The robot's wrist hangs in a fork. One side turns on a reducer; we need the hollow pivot for the other. A 12 mm drive shaft runs through it on the same axis.

From the wrist's centre outwards: the wrist housing, aluminium, has a 42 mm bore and a flat face at 37 mm, with four M4 threads, 13 mm deep, on a 51 mm circle in that face. The fork's cheek holds a 6812 bearing (60 × 78 × 10) from 44 to 54 mm, with a 73 mm hole inside it. The pivot goes in through that hole, with the wrist already in the fork. The shaft needs two 6201 bearings (12 × 32 × 10) as far apart as possible, and a 12 × 28 × 7 seal between them to hold the wrist's grease. A gear ends at 21 mm, and a belt pulley starts at 61 mm.

Radial load is up to 1 kN at 2 g. The wrist swings 140° each way. 120 a year.

Everything here is round and on one axis, so the pivot is turned from C45 and then drilled. Fits govern it; 1 kN hardly stresses a 60 mm journal.

A 41.97 mm spigot enters the housing's bore and centres the pivot, and the step at 37 mm seats on the housing's face. The journal is 60.01 mm, a light press in the 6812. A 64 mm collar, 2 mm thick, bears on that bearing's inner ring from outside.

Inside, a 6201 seat is bored 10 mm deep at each end, from 21 to 31 mm and from 46 to 56 mm. That uses the whole length that the fixing screws' heads leave between gear and pulley. The 28 mm bore between the seats gives both bearings a shoulder and takes the seal.

Four 4.5 mm holes on a 51 mm circle run lengthwise through the journal's wall, so M4 screws go in from outside. Their heads end at 60 mm, 1 mm short of the pulley.

The part in FreeCAD (millimetres):

```python
"""Trunnion."""

import math
import FreeCAD as App
import Part
from FreeCAD import Vector

LEAD = 0.6  # lead-in chamfer
TIGHT = 0.01  # on a shaft under a bearing, k5
SNUG = 0.01  # off a bore round a bearing, M6
SIDE_Y = 54
SHAFT_D = 60  # the trunnion, for a 6812 bearing
WRIST_Y = 37
WRIST_BORE = 42
MITRE_BACK = 21


def polar(r, degrees):
    return r * math.cos(math.radians(degrees)), r * math.sin(math.radians(degrees))


def ring(d, count, start=0):
    return [polar(d / 2, start + 360 * k / count) for k in range(count)]


def spun(outline):
    """A solid of revolution about z from corners (r, z)."""
    points = [Vector(r, 0, z) for r, z in outline]
    half = Part.Face(Part.makePolygon(points + points[:1]))
    return half.revolve(Vector(0, 0, 0), Vector(0, 0, 1), 360)


TRUNNION = (MITRE_BACK, SIDE_Y + 2)  # its ends, from the wrist's centre


def make_trunnion():
    inner, outer = TRUNNION
    spigot, r, seat = WRIST_BORE / 2 - 0.015, (SHAFT_D + TIGHT) / 2, (32 - SNUG) / 2
    body = spun([(seat + LEAD, inner), (spigot - LEAD, inner), (spigot, inner + LEAD), (spigot, WRIST_Y), (r - LEAD, WRIST_Y), (r, WRIST_Y + LEAD), (r, SIDE_Y), (r + 2, SIDE_Y), (r + 2, outer),
                 (seat + LEAD, outer), (seat, outer - LEAD), (seat, outer - 10), (14, outer - 10), (14, inner + 10), (seat, inner + 10), (seat, inner + LEAD)])
    holes = [Part.makeCylinder(4.5 / 2, outer - WRIST_Y, Vector(x, y, WRIST_Y)) for x, y in ring(51, 4, 45)]
    return body.cut(holes)


result = make_trunnion()
Part.show(result)
```
